In a wheel hub's planetary gear, each planet runs on a fixed pin between a carrier and an end plate. The pins also hold the end plate, which supports the outer wheel bearing.

Distances are from the carrier's face, outward:
- carrier: 10 mm hole, 4.3 deep, with an M5 countersunk screw from behind that reaches to +3
- planet bearing 10 x 26 x 8: inner ring from +3 to +11, standing still
- the gear's inner lip leaves 22.5 mm diameter between +1 and +3
- loose distance ring from +11 to +14
- end plate at +14: pocket 10.05 mm, 3.3 deep, with an M5 screw from outside that reaches back to +6

Load: 600 N across the pin at +7, 420 N across it at +14, and 900 N along it. It runs in grease. 120 are needed a year.

Everything here is round and on one axis, so the pin is turned from 42CrMo4 bar, 21 mm long.

A 9.98 mm foot, 4 long, drops into the carrier. A 14 mm collar, 3 thick, then stands on the carrier's face and sets the bearing's height, well inside the 22.5 mm lip. The rest is 10.005 mm: a light press for the inner ring, and it ends 3 mm inside the end plate's pocket, 0.3 short of its floor. The faces, not the pin's end, therefore set the spacing.

A 5 mm threaded bore runs right through and takes both screws, whose tips stay 3 mm apart.

Taken as a cantilever, the pin sees 600 x 7 + 420 x 14 = 10.1 N m at the carrier's face. On a 10 mm section with a 5 mm bore that is 110 MPa, and the pull adds 15. Hardening isn't needed.

CAD program (FreeCAD, mm):

```python
"""Planet pin. z points outward, and the carrier's face, from which the brief measures, lies at z = 210."""

import FreeCAD as App
import Part
from FreeCAD import Vector

PLANET_BEARING_Z = 213
CARRIER_FACE = 210
STUB_Z = (224, 232)
PIN_FOOT = 4
PLANET_PIN = [(9.98, CARRIER_FACE - PIN_FOOT), (9.98, CARRIER_FACE), (14, CARRIER_FACE), (14, PLANET_BEARING_Z), (10.005, PLANET_BEARING_Z), (10.005, STUB_Z[0] + 3)]


def rod(d, z0, z1):
    return Part.makeCylinder(d / 2, z1 - z0, Vector(0, 0, z0))


def lathe_outline(outside, edge=0.5):
    """Half section (radius, z) of a turned piece, with a lead-in chamfer on each square outer corner."""
    corners = [Vector(d / 2, 0, z) for d, z in outside]
    corners += [Vector(0, 0, outside[-1][1]), Vector(0, 0, outside[0][1])]
    points = []
    for before, here, after in zip(corners[-1:] + corners, corners, corners[1:] + corners[:1]):
        a, b = here - before, after - here
        size = min(edge, round(0.3 * min(a.Length, b.Length), 1))
        a.normalize()
        b.normalize()
        if here.x and a.cross(b).y < -0.99:
            points += [here - a * size, here + b * size]
        else:
            points.append(here)
    return points


def spin(points):
    """Revolves a half section (radius, z) about z."""
    section = Part.Face(Part.makePolygon(points + points[:1]))
    return section.revolve(Vector(0, 0, 0), Vector(0, 0, 1), 360)


def make_planet_pin():
    pin = spin(lathe_outline(PLANET_PIN))
    return pin.cut(rod(5, CARRIER_FACE - PIN_FOOT, STUB_Z[0] + 3))


result = make_planet_pin()
Part.show(result)
```
